- Clamps a lamp hoop's lug to a quadcopter's carrier ring, and keeps the ring from turning in its ball cage. It stops the turn that carries it toward the tail; its mirror image, at 45° right of the nose, stops the other.
- Datum: middle of the ring's top face at 45° left of the nose; X outward, Y along the ring toward the tail, Z up.
- Ring: 8 mm wide, 118 mm mean radius, 2.4 thick, two 2.4 mm holes at y = ±5. The lug below is 7.2 mm wide.
- Nearest cage strut: 6.5 × 6 mm with 2.4 mm edges, passing x = 6.3, y = 28.4, z = -10.1. It rises at 62°, its top leaning away from the clamp.
- The ring is lowered into the cage from above with this part on it.
- Turning load: 0.08 N m from the rotors.
- A knock can drive the strut up to 8 mm inward; it must be free to go.
- 40 a year.

The turning load is slight: 0.08 N m at 127 mm is 0.6 N. The knock is what matters. A fork round the strut would carry it into this part, so I touch only the flank that faces the clamp and leave nothing behind the strut. That flank also faces upward, so the part comes down on it as the ring is lowered.

PA12 from powder gives the skewed shape without tools, and it flexes. The clamp is 22 mm long and 2.5 mm thick, with a skirt that reaches 5 mm down, past the ring's outer edge, at 0.2 mm play and helps the screws against side load.

From the skirt an arm grows to 4 mm thick and ends in a saddle 9 mm long and 2 mm thick. Only 2 mm of its 4.5 mm depth lies beside the strut at rest. The remainder lies further in, so a knocked strut rubs along the saddle and would be clear of it only after 8.5 mm; but the saddle's face is in line with the flank and doesn't bar the way. I expect up to 40 MPa in the arm then, against 48, still to be tested.

CAD program (build123d, mm):

```python
"""Left front clamp."""

import functools
import math
from build123d import *

def cos(angle):
    return math.cos(math.radians(angle))


def tan(angle):
    return math.tan(math.radians(angle))


TAPPING_CLEAR = 2.4
PRINT_PLAY = 0.2
LEAD_IN = 0.5
CAGE_D, CENTRE_Z = 270, 131
STRUT_W = 6.5
STRUT_H = 6
CAGE_R = (CAGE_D - STRUT_H) / 2
MODULE_TILT = math.degrees(math.atan(2))  # between the axes of two modules
STRUT_ARC = 2 * math.degrees(math.asin(2 / math.sqrt(58 + 18 * math.sqrt(5))))
SEAM_TILT = MODULE_TILT / 2
NODE_TILT = SEAM_TILT - STRUT_ARC / 2
SIDE_TILT = math.degrees(math.atan(tan(NODE_TILT) * cos(36)))
RING_D, RING_BAND, RING_T, RING_Z = 244, 8, 2.4, 104.6
RING_R, RING_MID, RING_TOP = RING_D / 2, (RING_D - RING_BAND) / 2, RING_Z + RING_T
FITTING_PITCH = 10  # between the two screws of each fitting on the ring
ARM_ANGLES = (45, 135, 225, 315)
CLAMP_L, CLAMP_T, CLAMP_WALL, CLAMP_SKIRT, CLAMP_EDGE = 22, 2.5, 2.3, 5, 2
SADDLE_L, SADDLE_W, SADDLE_ALONG = 9, 2, -14
SADDLE_T, SADDLE_LIP = 4.5, 2  # its depth, and how much of that lies beside the strut, whose rounded edge leaves it play
SADDLE_ARM_ROWS = ((-4, 1.6, 3.6, -2), (9.5, 3.6, 6.2, -1.2), (14.5, 4, 4.5, -3.5))  # along the ring, thickness, height, level of the middle


def module_place(bearing, tilt, spin):
    return Pos(0, 0, CENTRE_Z) * Rot(0, 0, bearing) * Rot(0, tilt, 0) * Rot(0, 0, spin)


MODULES = [module_place(0, 180, 180), *(module_place(72 * k, 180 - MODULE_TILT, 0) for k in range(5)),
           *(module_place(36 + 72 * k, MODULE_TILT, 180) for k in range(5)), module_place(36, 0, 0)]


def side_place(module, side, along=0):
    """On the centre line of a pentagon's side: Y along the strut, Z out of the ball."""
    return module * Rot(0, 0, 36 + 72 * side) * Rot(0, SIDE_TILT, 0) * Rot(-math.degrees(along / CAGE_R), 0, 0) * Pos(0, 0, CAGE_R)


def ring_seat(angle):
    return Rot(0, 0, angle) * Pos(RING_MID, 0, RING_TOP)


def along_strut(section, length):
    """A section on the XZ plane, carried along a strut's arc to both sides of side_place."""
    axis, arc = Axis((0, 0, -CAGE_R), (1, 0, 0)), math.degrees(length / CAGE_R)
    with BuildPart() as run:
        revolve(section.rotate(axis, -arc / 2), axis, arc)
    return run.part


def along_ring(section, length):
    """A section on the XZ plane, carried along the guard ring to both sides of ring_seat."""
    axis, arc = Axis((-RING_MID, 0, 0), (0, 0, 1)), math.degrees(length / RING_MID)
    with BuildPart() as run:
        revolve(section.rotate(axis, -arc / 2), axis, arc)
    return run.part


@functools.cache
def make_rear_clamp():
    inside = RING_BAND / 2 + PRINT_PLAY
    outside = inside + CLAMP_WALL
    with BuildSketch(Plane.XZ) as section:
        Polygon((-inside, 0), (inside, 0), (inside, -CLAMP_SKIRT), (outside, -CLAMP_SKIRT), (outside, CLAMP_T), (-inside, CLAMP_T), align=None)
        fillet(section.vertices().group_by(Axis.Y)[-1], CLAMP_EDGE)
        chamfer(section.vertices().group_by(Axis.Y)[0], 0.5)
    with BuildPart() as clamp:
        add(along_ring(section.sketch, CLAMP_L))
        ends = clamp.faces().sort_by(Axis.Y)
        fillet([edge for face in (ends[0], ends[-1]) for edge in face.edges() if edge.center().Z > 0.1], 0.8)
        with GridLocations(0, FITTING_PITCH, 1, 2):
            Hole(TAPPING_CLEAR / 2)
    return clamp.part


@functools.cache
def make_left_front_clamp():
    """A rim clamp with an arm, whose saddle comes down on the flank of the nearest strut; with its mirror image on the right it keeps the ring from turning in the cage.
    Nothing lies behind the strut, so that a knock pushes it in past the saddle"""
    strut = ring_seat(ARM_ANGLES[0]).inverse() * side_place(MODULES[2], 3, SADDLE_ALONG)
    flank, lip, skirt = STRUT_W / 2, SADDLE_LIP - STRUT_H / 2, RING_R + LEAD_IN
    with BuildSketch(Plane.XZ) as saddle:
        with Locations((flank, lip)):
            RectangleRounded(SADDLE_W, SADDLE_T, LEAD_IN, align=(Align.MIN, Align.MAX))
    with BuildPart() as clamp:
        add(make_rear_clamp())
        for along, thick, high, level in SADDLE_ARM_ROWS:
            with BuildSketch(Plane(Pos(-RING_MID, 0, 0) * Rot(0, 0, math.degrees(along / RING_MID)) * Pos(skirt + thick / 2, 0, level) * Rot(-90, 0, 0))):
                RectangleRounded(thick, high, thick / 4)
        with BuildSketch(Plane(strut * Pos(flank + SADDLE_W / 2, 0, lip - SADDLE_T / 2) * Rot(0, -90, 0))):
            RectangleRounded(SADDLE_T - 1.2, SADDLE_L - 0.6, 0.8)
        loft(ruled=True)
        with Locations(strut):
            add(along_strut(saddle.sketch, SADDLE_L))
    return clamp.part


result = make_left_front_clamp()
```
